- Presses a PTFE packing onto the moving 3 mm needle of a glue valve, and takes up its wear.
- Datum: the top of the glue body's spigot, on the needle's axis.
- The body is stainless steel, threaded M8 x 1 from the datum down to 12 mm. Below that is a 7 mm bore, in which the packing lies with its top at 12 mm.
- Above the datum the valve's upper half drops over the nut through a 13 mm hole.
- The nut can then be reached only through a window 20 mm wide, from 2 to 19 mm above the datum. The window's outer face is 16.5 mm from the axis, front and back.
- It must be adjustable there without taking the valve apart.
- Glue at up to 6 bar. 300 a year.

No spanner swings in a 20 mm window, so the nut is turned with a 2 mm pin. From 16.5 mm away the pin can swing about 57 degrees before it meets the window's sides. Six holes would need 60 degrees from one to the next; eight need 45, so the head has eight. With a 1 mm pitch each step moves the packing by 0.125 mm.

The head is 12 mm, to pass the 13 mm hole, and 5 mm high. It starts 4 mm above the body's spigot, so it stays in the window as the nut goes down.

Below the thread a 6.8 mm nose, 2 mm long, enters the 7 mm bore and follows the packing as it wears. The needle passes through a 3.4 mm hole and never touches the nut.

It is turned from brass C360, which does not seize in a stainless thread, and nickel plated. The pin holes are drilled in a jig.

The model, in FreeCAD:

```python
"""Packing nut. z = 0 is the underside of the glue body; the datum, the top of its spigot, is at z = 46."""

import FreeCAD as App
import Part
from FreeCAD import Vector

Y = Vector(0, 1, 0)
Z = Vector(0, 0, 1)

NEEDLE_D = 3
PACKING_D = 7
PACKING_Z = (29, 34)
GLAND_HEAD = (50, 55)
GLAND_HEAD_D = 12
TOMMY_HOLE = 2
TOMMY_HOLES = 8


def disc(d, z0, z1):
    return Part.makeCylinder(d / 2, z1 - z0, Vector(0, 0, z0))


nose = disc(PACKING_D - 0.2, PACKING_Z[1], PACKING_Z[1] + 2)
taper = Part.makeCone(PACKING_D / 2 - 0.1, 4, 0.6, Vector(0, 0, PACKING_Z[1] + 2))
shank = disc(8, PACKING_Z[1] + 2.6, GLAND_HEAD[0])
head = disc(GLAND_HEAD_D, GLAND_HEAD[0], GLAND_HEAD[1])
nut = nose.multiFuse([taper, shank, head]).removeSplitter()

# the needle's bore, open at both ends
nut = nut.cut(disc(NEEDLE_D + 0.4, PACKING_Z[1] - 1, GLAND_HEAD[1] + 1))

for a in range(0, 360, 360 // TOMMY_HOLES):  # a pin turns it through the window
    out = App.Rotation(Z, a).multVec(Y)
    floor = out * (GLAND_HEAD_D / 2 - TOMMY_HOLE) + Z * (sum(GLAND_HEAD) / 2)
    nut = nut.cut(Part.makeCylinder(TOMMY_HOLE / 2, TOMMY_HOLE + 1, floor, out))

result = nut
Part.show(result)
```
